One body joins a spraying drone's tube, motor, controller and lamp. Datum: motor axis and underside; x outboard, z up.
- Tube: 40 mm carbon, axis z 12, end x −56; releasable, turned by hand to align.
- Lead seal at the tube's end: 18 mm seat, 8 deep, then 15 mm; plate screws M3, y ±13.
- Motor on z 24: 34 mm pilot, 1.5 long; four M4, radius 22; 2 mm dowel, radius 27.2, at 45°; leads at radius 36, 0° and ±20°, passing 7.5 mm.
- Controller: four M3, radius 30.5, seat z 16.95; cooling face z 20.
- Lid: 87 mm, inner face z 1.5; four M3, radius 38.5; O-ring 83 × 1.5.
- Lamp: board 19.6 × 12 at x 46.5, M2 y ±7, z 9.1; window radius 59; M2.5 at (50, ±15.6).
- Fours sit on the diagonals.
- 150 N upward, 5.2 N m, 46 W; hosed daily.
- 1,500 a year.

The body has to carry 150 N and lead away 46 W, so it is 6061-T6. It is milled from billet: at 1,500 a year a casting tool would still leave the socket, seats and threads to cut.

The controller bay opens downward in a 90 mm drum. Its deck is 4 mm thick under the motor (2 mm below the pilot) and across the arm, where it leads heat to the drum's wall, and 1.5 mm ahead of and behind the motor pad to save weight. Four ribs 8 mm wide carry the motor pad, controller and lid.

The tube enters a 40.1 mm socket, 49 mm deep. Thrust bends the joint with 150 × 0.105 = 16 N m at the mouth. Two 1 mm slits let four M4 screws in side lugs close the socket, so the tube can be turned and then locked.

The lamp's room is cut into the nose from below. Two toes, 3 mm deep, guard the window's underside.

The model, in build123d:

```python
"""Base."""

import functools
import math
from build123d import *

LEAD_IN = 0.3  # chamfer at the mouth of the tube socket
CORNER_R = 4.2  # inside corners, for an 8 mm cutter
SMALL_CORNER_R = 2.6  # inside corners, for a 5 mm cutter
CLEAR = {2: 2.4, 2.5: 2.9, 3: 3.4, 4: 4.5, 5: 5.5}  # clearance holes
TUBE_D = 40
BASE_H = 24
DRUM_R = 45
DECK_EDGE = 0.5  # chamfer round the deck
ARM_H = BASE_H / 2  # the tube's axis
SLEEVE_R = 22
SOCKET_D = TUBE_D + 0.1
MOUTH_X = -105
SOCKET_END_X = -56
SLEEVE_END_R = 49  # where the sleeve's sloping end meets the deck
SLEEVE_END_SLOPE = 30
MOUTH_HALF = 22.5
NECK_HALF = 23.5
NECK_FILLET = 10
FLANGE_R = 47.5
FLANGE_T = 2
FLANGE_SWEEP = 60  # radius from the neck into the flange
FLANGE_RUN_OUT = 4
LUG_R = 5
LUG_XS = (-94, -81)
LUG_SINK_D, LUG_SINK = 7.5, 3.3
SLIT_W = 1
SLIT_SAW_R, SLIT_SAW_Y, SLIT_SAW_X = 20, 34.5, -81.5  # the slit ends in the saw's arc
SLIT_HOLE_D, SLIT_HOLE_X = 2, -65
WINDOW_XS = (-91, -71)
WINDOW_W, WINDOW_L = 10, 26
RIVET_HOLE_D = 3  # guides the drill for an anti-twist rivet that the aircraft's builder fits
RIVET_X = sum(WINDOW_XS) / 2
NOSE_HALF = 21
NOSE_R = 59
NOSE_BEVEL = 9.5
NOSE_CORNER = 2
TOE_X, TOE_Y, TOE_H = 51, 18.6, 3
LAMP_X, LAMP_HALF, LAMP_H = 46.5, 12.6, 13  # the lamp's room in the nose
BAY_R = 40.5  # controller bay
BAY_H = 20  # up to the motor pad
MOTOR_PAD_R = 28
DECK_T = 1.5
RIB_W = 8  # four ribs carry the motor pad, the board and the cover
DIAGONALS = (45, 135, 225, 315)
REBATE_R, REBATE_H = 43.6, 1.5
ORING_ID = 83
ORING_GROOVE = 1.15
COVER_SCREW_R = 38.5
BOARD_SCREW_R = 30.5
BOARD_DRILL = 6
MOTOR_SCREW_R = 22  # four M4 on a 44 mm circle
SEAL_RING_ID, SEAL_RING_CORD, SEAL_RING_SINK = 4.5, 1, 0.75  # O-rings in the deck round the motor screws, which clamp metal on metal
SEAL_RING_OD = SEAL_RING_ID + 2 * SEAL_RING_CORD + 0.1
DOWEL_OUT = 2
DOWEL_R = 27.2
DOWEL_HOLE_D, DOWEL_ROOM = 2.1, 0.5  # in the deck
TAP_DEPTH, TAP_ROOM = {2.5: 5, 3: 7.5, 4: 9, 5: 11}, 2.5  # full thread in blind holes, and what is drilled past it
PILOT_D = 34
PILOT_RECESS = 2
PILOT_LEAD_IN = 0.6  # clears the fillet at the pilot's root
PHASE_R, PHASE_ANGLES = 36, (20, 0, -20)  # the motor's leads
GROMMET_HOLE = 7.5
SEAL_D = 18
SEAL_L = 8
CABLE_WAY_D = 15
GLAND_SCREW_Y = 13
FET_T = 2.3
PAD_T = 1
PAD_SQUEEZE = 0.25
LEDGE_H = BAY_H - PAD_T + PAD_SQUEEZE - FET_T
LENS_SCREW = (50, 15.6)
LIGHT_SCREW = (7, 2.6)  # from the board's middle
LIGHT_HOLE_D = 6
LIGHT_DRILL = 4.8
LIGHT_Z = LAMP_H / 2
UP = (Align.CENTER, Align.CENTER, Align.MIN)
DOWN = (Align.CENTER, Align.CENTER, Align.MAX)
OUTWARD = (Align.MIN, Align.CENTER)


def polar(radius, angle):
    return radius * math.cos(math.radians(angle)), radius * math.sin(math.radians(angle))


def spots(radius, angles=DIAGONALS):
    return [polar(radius, a) for a in angles]


def both_sides(*points):
    return [(x, side * y) for x, y in points for side in (1, -1)]


def corners(sketch, points):
    """The sketch's corners that lie nearest to the points."""
    return [sketch.vertices().sort_by_distance((x, y, 0))[0] for x, y in points]


def on_circle(radius, y):
    return math.sqrt(radius**2 - y**2)


def half_section(points):
    """The face that a round piece is revolved from, as (radius, z)."""
    with BuildSketch(Plane.XZ) as section:
        Polygon(*points, align=None)
    return section.sketch


def ring_section(inner, outer, height, edge=LEAD_IN):
    with BuildSketch(Plane.XZ) as section:
        with Locations((inner, 0)):
            Rectangle(outer - inner, height, align=Align.MIN)
        if edge:
            chamfer(section.vertices(), edge)
    return section.sketch


LUG_SPOTS = both_sides(*[(x, NECK_HALF) for x in LUG_XS])
GLAND_SPOTS = [(side * GLAND_SCREW_Y, 0) for side in (1, -1)]
DOWEL_SPOT = polar(DOWEL_R, DIAGONALS[0])


@functools.cache
def base_outline(flanged):
    """The plan of the base: through its flanges, or through the waist between them."""
    first, second = LUG_XS
    with BuildSketch() as plan:
        Circle(NOSE_R)
        Rectangle(NOSE_R + 1, 2 * NOSE_HALF, align=OUTWARD, mode=Mode.INTERSECT)
        Circle(DRUM_R)
        if flanged:
            with BuildLine():
                ThreePointArc((0, FLANGE_R), (-FLANGE_R, 0), (0, -FLANGE_R))
                Polyline((0, -FLANGE_R), (2 * FLANGE_RUN_OUT, FLANGE_R - 2 * DRUM_R), (2 * FLANGE_RUN_OUT, 2 * DRUM_R - FLANGE_R), (0, FLANGE_R))
            make_face()
        with Locations((first, 0)):
            Rectangle(-first, 2 * NECK_HALF, align=OUTWARD)
        with Locations((MOUTH_X, 0)):
            Rectangle(first - MOUTH_X, 2 * MOUTH_HALF, align=OUTWARD)
        with Locations(*LUG_SPOTS):
            Circle(LUG_R)
        with Locations(*both_sides((first, NECK_HALF + 1))):
            Rectangle(second - first, 2, align=OUTWARD)
        drum = FLANGE_R if flanged else DRUM_R
        fillet(corners(plan, both_sides((-on_circle(drum, NECK_HALF), NECK_HALF))), FLANGE_SWEEP if flanged else NECK_FILLET)
        fillet(corners(plan, both_sides((first - LUG_R, MOUTH_HALF), (second + LUG_R, NECK_HALF), (on_circle(DRUM_R, NOSE_HALF), NOSE_HALF))), CORNER_R)
        fillet(corners(plan, both_sides((on_circle(NOSE_R, NOSE_HALF), NOSE_HALF))), NOSE_CORNER)
        if flanged:
            fillet(corners(plan, both_sides((FLANGE_RUN_OUT, DRUM_R))), CORNER_R)
        waist = NECK_HALF + on_circle(LUG_R + CORNER_R, (second - first) / 2)
        for side in (1, -1):  # the hollow between two lugs
            Polygon((first, side * NECK_HALF), ((first + second) / 2, side * waist), (second, side * NECK_HALF), align=None)
        with Locations(*both_sides(((first + second) / 2, waist))):
            Circle(CORNER_R, mode=Mode.SUBTRACT)
    return plan.sketch


@functools.cache
def bay_outline(rib_end, pad=0):
    """The controller bay, less four ribs whose round ends are centred at rib_end."""
    with BuildSketch() as plan:
        with Locations(Rot(Z=45)):
            Circle(BAY_R)
            if pad:
                Circle(pad, mode=Mode.SUBTRACT)
        with PolarLocations(rib_end, 4, 45):
            Circle(RIB_W / 2, mode=Mode.SUBTRACT)
            if rib_end < COVER_SCREW_R:
                Rectangle(BAY_R, RIB_W, align=OUTWARD, mode=Mode.SUBTRACT)
        fillet(plan.vertices().filter_by(lambda v: any(abs(math.hypot(v.X, v.Y) - r) < 0.01 for r in (BAY_R, pad))), CORNER_R)
    return plan.sketch


@functools.cache
def deck_pockets():
    """The deck is thinned ahead of and behind the motor pad; across the arm it stays thick, and takes the MOSFETs' heat to the drum."""
    with BuildSketch() as plan:
        add(bay_outline(MOTOR_PAD_R - RIB_W, MOTOR_PAD_R).faces().filter_by(lambda face: abs(face.center().Y) < 1))
    return plan.sketch


@functools.cache
def lamp_outline():
    with BuildSketch() as plan:
        with Locations((LAMP_X, 0)):
            Rectangle(NOSE_R + 6 - LAMP_X, 2 * LAMP_HALF, align=OUTWARD)
        fillet(plan.vertices().group_by(Axis.X)[0], SMALL_CORNER_R)
    return plan.sketch


@functools.cache
def toe_outline():
    """Two toes under the nose guard the lens."""
    with BuildSketch() as plan:
        with Locations(*both_sides((TOE_X, TOE_Y + 5))):
            Rectangle(10, 10, align=OUTWARD)
        add(base_outline(True), mode=Mode.INTERSECT)
    return plan.sketch


@functools.cache
def make_base():
    reach = (SLEEVE_R - ARM_H + 1) * math.tan(math.radians(SLEEVE_END_SLOPE))
    along_arm = lambda x: Plane((x, 0, ARM_H), x_dir=(0, 1, 0), z_dir=(1, 0, 0))
    with BuildPart() as sleeve:
        with Locations(along_arm(MOUTH_X)):
            Cylinder(SLEEVE_R, -MOUTH_X - BAY_R, align=UP)
        revolve(half_section([(0, ARM_H - SLEEVE_R - 1), (SLEEVE_END_R + reach, ARM_H - SLEEVE_R - 1), (SLEEVE_END_R, 0), (SLEEVE_END_R, BASE_H),
                              (SLEEVE_END_R + reach, ARM_H + SLEEVE_R + 1), (0, ARM_H + SLEEVE_R + 1)]), Axis.Z, mode=Mode.SUBTRACT)
    with BuildPart() as base:
        extrude(base_outline(False), BASE_H)
        extrude(base_outline(True), FLANGE_T)
        extrude(Pos(Z=BASE_H - FLANGE_T) * base_outline(True), FLANGE_T)
        chamfer(base.edges().group_by(Axis.Z)[-1].filter_by(lambda edge: edge.center().X > MOUTH_X + 1), DECK_EDGE)
        extrude(toe_outline(), -TOE_H)
        add(sleeve.part)
        bevel = half_section([(NOSE_R - NOSE_BEVEL - 1, BASE_H + 1), (NOSE_R + 1, BASE_H - NOSE_BEVEL - 1), (NOSE_R + 1, BASE_H + 1)])
        revolve(Rot(Z=-40) * bevel, Axis.Z, 80, mode=Mode.SUBTRACT)

        # tube socket, and the way for the leads
        with Locations(along_arm(MOUTH_X)):
            Cylinder(SOCKET_D / 2, SOCKET_END_X - MOUTH_X, align=UP, mode=Mode.SUBTRACT)
            Cone(SOCKET_D / 2 + LEAD_IN, SOCKET_D / 2, LEAD_IN, align=UP, mode=Mode.SUBTRACT)
        with Locations(along_arm(SOCKET_END_X)):
            Cylinder(SEAL_D / 2, SEAL_L, align=UP, mode=Mode.SUBTRACT)
            Cylinder(CABLE_WAY_D / 2, -SOCKET_END_X - BAY_R + 2, align=UP, mode=Mode.SUBTRACT)
            with Locations(*GLAND_SPOTS):
                Cylinder(1.5, TAP_DEPTH[3] + TAP_ROOM, align=UP, mode=Mode.SUBTRACT)  # M3

        # clamp
        with BuildSketch(Plane.XY.offset(ARM_H)):
            with Locations(*both_sides((SLIT_SAW_X - 20, SLIT_SAW_Y))):
                SlotCenterToCenter(40, 2 * SLIT_SAW_R)
        extrude(amount=SLIT_W / 2, both=True, mode=Mode.SUBTRACT)
        with Locations((SLIT_HOLE_X, 0, ARM_H)):
            Cylinder(SLIT_HOLE_D / 2, 2 * NECK_HALF + 2, rotation=(90, 0, 0), mode=Mode.SUBTRACT)
        with Locations(*LUG_SPOTS):
            Cylinder(2, ARM_H, align=UP, mode=Mode.SUBTRACT)  # M4
            with Locations((0, 0, ARM_H)):
                Cylinder(CLEAR[4] / 2, ARM_H, align=UP, mode=Mode.SUBTRACT)
            with Locations((0, 0, BASE_H)):
                Cylinder(LUG_SINK_D / 2, LUG_SINK, align=DOWN, mode=Mode.SUBTRACT)
        with BuildSketch(Plane.XY.offset(BASE_H)):
            with Locations(*[(x, 0) for x in WINDOW_XS]):
                SlotOverall(WINDOW_L, WINDOW_W, rotation=90)
            with Locations((RIVET_X, 0)):
                Circle(RIVET_HOLE_D / 2)
        extrude(amount=SLEEVE_R, mode=Mode.SUBTRACT)

        # controller bay
        Cylinder(REBATE_R, REBATE_H, align=UP, mode=Mode.SUBTRACT)
        revolve(ring_section(ORING_ID / 2, REBATE_R, REBATE_H + ORING_GROOVE, 0), Axis.Z, mode=Mode.SUBTRACT)
        extrude(bay_outline(COVER_SCREW_R), LEDGE_H, mode=Mode.SUBTRACT)
        extrude(bay_outline(BOARD_SCREW_R), BAY_H, mode=Mode.SUBTRACT)
        extrude(deck_pockets(), BASE_H - DECK_T, mode=Mode.SUBTRACT)
        with Locations(*[(*p, REBATE_H) for p in spots(COVER_SCREW_R)]):
            Cylinder(1.5, TAP_DEPTH[3] + TAP_ROOM, align=UP, mode=Mode.SUBTRACT)  # M3
        with Locations(*[(*p, LEDGE_H) for p in spots(BOARD_SCREW_R)]):
            Cylinder(1.5, BOARD_DRILL, align=UP, mode=Mode.SUBTRACT)  # M3

        # motor face
        with Locations((0, 0, BASE_H)):
            Cylinder(PILOT_D / 2, PILOT_RECESS, align=DOWN, mode=Mode.SUBTRACT)
            Cone(PILOT_D / 2, PILOT_D / 2 + PILOT_LEAD_IN, PILOT_LEAD_IN, align=DOWN, mode=Mode.SUBTRACT)
            with Locations(*spots(MOTOR_SCREW_R)):
                CounterBoreHole(CLEAR[4] / 2, SEAL_RING_OD / 2, SEAL_RING_SINK, BASE_H - BAY_H)
            with Locations(DOWEL_SPOT):
                Cylinder(DOWEL_HOLE_D / 2, DOWEL_OUT + DOWEL_ROOM, align=DOWN, mode=Mode.SUBTRACT)
            with Locations(*spots(PHASE_R, PHASE_ANGLES)):
                Cylinder(GROMMET_HOLE / 2, DECK_T, align=DOWN, mode=Mode.SUBTRACT)

        # lamp room
        extrude(lamp_outline(), LAMP_H, mode=Mode.SUBTRACT)
        with Locations(*both_sides(LENS_SCREW)):
            Cylinder(1.25, TAP_DEPTH[2.5] + TAP_ROOM, align=UP, mode=Mode.SUBTRACT)  # M2.5
        with Locations(Plane((LAMP_X, 0, LIGHT_Z + LIGHT_SCREW[1]), x_dir=(0, 1, 0), z_dir=(1, 0, 0))):
            Cylinder(LIGHT_HOLE_D / 2, LAMP_X - BAY_R + 1, align=DOWN, mode=Mode.SUBTRACT)
            with Locations((LIGHT_SCREW[0], 0), (-LIGHT_SCREW[0], 0)):
                Cylinder(1, LIGHT_DRILL, align=DOWN, mode=Mode.SUBTRACT)  # M2
    return base.part


result = make_base()
```
